A bank of memory modules stands beside a CPU air duct in a server. It needs a low cover that keeps a small stream of air among the modules. In mm, x runs across, y back from the fan wall, z up from the board.

- Modules: x = -29 to -4, y = 38 to 172, 33 high, giving off 15 W. They need 0.8 l/s.
- The duct's wall has its outer face at x = -0.25, from y = 64.5 to 176, with 4 mm holes at y = 85 and 165, z = 31.
- Ahead of y = 64.5 this wall is only 27 high, and ahead of y = 59 its lower edge is at z = 11. It ends at y = 33, where a vane from z = 11 to 27 runs on from (0, 33) to (21.7, 20.5). The gap above them feeds the modules, and so does the open side ahead of the vane.
- Low parts stand at the front of the board, and walls step up to z = 8 or more over them.
- A slanting side of the duct stands on the cover along the line (0, 64) to (19, 3). Its foot is 11 wide, to the left of the line, with its underside at z = 37.25.
- Air comes from the fans at up to 200 Pa, from the right of the bank's front. The rear stays open.
- Air temperature 60 °C, UL 94 V-0.
- Yearly need: 20,000.

The cover is a roof with three folded edges, in V-0 polycarbonate film 0.5 mm thick, die-cut in one stroke and folded warm.

The foot sets the roof's top at z = 37.25, which leaves 3.75 mm above the modules. The roof runs forward to y = 1, so that the foot has film under its whole length.

On the outside a skirt reaches the board, 2.75 mm clear of the modules. Along the duct a 12 mm flange hangs down to be welded, and its two 4 mm holes match the wall's, so jig pins set the cover's height.

A slanting nose closes the front. Its outer 35 mm stops 8 mm above the board, over the low parts there, but for a tongue 22 mm wide that reaches down to 2 mm. Its last 19 mm ends at z = 28. The fans' air comes in from the right, over the vane and ahead of it, below the roof's free edge along the slanting side, and some of it leaks out again under the nose.

The model, in OpenSCAD:

```openscad
// Left cover. The roof over the left memory bank, with its skirt and stepped nose.

$fn = 96;

FILM = 0.5;
FOLD_R = FILM; // inside; heat-set over a form in place of a scored crease, which no die here makes
CORNER_R = 0.8; // on the corners that no fold touches
RELIEF = 3; // beside a fold that ends at a corner
LAP = 12; // width of the welded flanges
INDEX_D = 4; // index holes for the pins of the welding jigs
INDEX_YS = [85, 165];
LENGTH = 176;
STEP_Z = 8;
MOUTH_LEFT = 20;
FLARE_LEFT_Y = 64;
EAR_X = 19; // where the duct's slanting side ends
COVER_W = 32;
COVER_Z = 37;
COVER_Y = 33;
NOSE_TIP = [15, 1];
NOSE_L = 54;
NOSE_BAND_Z = 28;
NOSE_STEP = 35;
TONGUE_FROM = 6;
TONGUE_TO = 28;
TONGUE_Z = 2;

BEND_R = FOLD_R + FILM / 2; // at the middle of the film
FOLD_Z = COVER_Z - BEND_R; // where the upright panels end and their folds begin
eps = 0.01;

// Upright planes: x runs along the panel, y up, z out of the panel
module side(x) {
    translate([x, 0, 0]) rotate([90, 0, 90]) children();
}

// The outline of a plain flange, root first.
function band(start, end, root, tip) =
    [[start, root], [end, root], [end, tip], [start, tip]];

// An upright panel, centred on its plane, with round corners below the fold.
module flange(outline) {
    start = outline[0][0];
    end = outline[1][0];
    linear_extrude(FILM, center = true) {
        offset(r = CORNER_R) offset(delta = -CORNER_R)
            offset(r = -CORNER_R) offset(delta = CORNER_R)
                polygon(outline);
        // square corners at the root
        translate([start, FOLD_Z - 2 * CORNER_R])
            square([end - start, 2 * CORNER_R]);
    }
}

// The round fold from an upright panel to the roof, which lies on the `inward` side (1 or -1) of its plane.
module fold(start, end, inward) {
    outside = FOLD_R + FILM;
    step = 360 / $fn;
    section = concat(
        [[outside, -eps]],
        [for (a = [0 : step : 90]) outside * [cos(a), sin(a)]],
        [[-eps, outside], [-eps, FOLD_R]],
        [for (a = [90 : -step : 0]) FOLD_R * [cos(a), sin(a)]],
        [[FOLD_R, -eps]]
    );
    translate([start, FOLD_Z, inward * BEND_R])
        rotate([0, 90, 0])
            linear_extrude(end - start)
                polygon([for (p = section) [inward * p[0], p[1]]]);
}

// The roof, set back where its folds begin
nose_x = NOSE_TIP[0] + COVER_W;
nose_y = NOSE_TIP[1] - COVER_Y;
nose_run = norm([nose_x, nose_y]);
skirt_x = -COVER_W + BEND_R;
skirt_y = COVER_Y + (BEND_R * nose_y + BEND_R * nose_run) / nose_x;
tip_x = NOSE_TIP[0] - BEND_R * nose_run / nose_y;
ear_y = FLARE_LEFT_Y * (1 - EAR_X / MOUTH_LEFT);
lap_x = -FILM - BEND_R;
lap_y = FLARE_LEFT_Y + BEND_R * (FLARE_LEFT_Y - ear_y) / (EAR_X + FILM);

module roof_outline() {
    polygon([
        [skirt_x, LENGTH], [skirt_x, skirt_y], [tip_x, NOSE_TIP[1]], [EAR_X, NOSE_TIP[1]],
        [EAR_X, ear_y], [lap_x, lap_y], [lap_x, LENGTH]
    ]);
}

module roof() {
    translate([0, 0, COVER_Z - FILM / 2])
        linear_extrude(FILM) {
            offset(r = CORNER_R) offset(delta = -CORNER_R) roof_outline();
            // only the ear has round corners
            intersection() {
                roof_outline();
                translate([-COVER_W, 0])
                    square([COVER_W + EAR_X - CORNER_R, LENGTH + 1]);
            }
        }
}

module skirt() {
    side(-COVER_W) {
        flange(band(COVER_Y, LENGTH, FOLD_Z, 0));
        fold(skirt_y, LENGTH, 1);
    }
}

module nose() {
    translate([-COVER_W, COVER_Y, 0])
        rotate([90, 0, atan2(nose_y, nose_x)]) {
            flange([
                [FILM, FOLD_Z], [NOSE_L, FOLD_Z], [NOSE_L, NOSE_BAND_Z], [NOSE_STEP, NOSE_BAND_Z],
                [NOSE_STEP, STEP_Z], [TONGUE_TO, STEP_Z], [TONGUE_TO, TONGUE_Z], [TONGUE_FROM, TONGUE_Z],
                [TONGUE_FROM, STEP_Z], [FILM, STEP_Z]
            ]);
            fold(FILM, NOSE_L, -1);
        }
}

// The lap that hangs from the roof along the tunnel wall
module lap() {
    side(-FILM) {
        difference() {
            flange(band(FLARE_LEFT_Y + RELIEF, LENGTH, FOLD_Z, COVER_Z - LAP));
            for (y = INDEX_YS)
                translate([y, COVER_Z - LAP / 2, 0])
                    cylinder(d = INDEX_D, h = 2 * FILM, center = true);
        }
        fold(FLARE_LEFT_Y + RELIEF, LENGTH, -1);
    }
}

union() {
    roof();
    skirt();
    nose();
    lap();
}
```
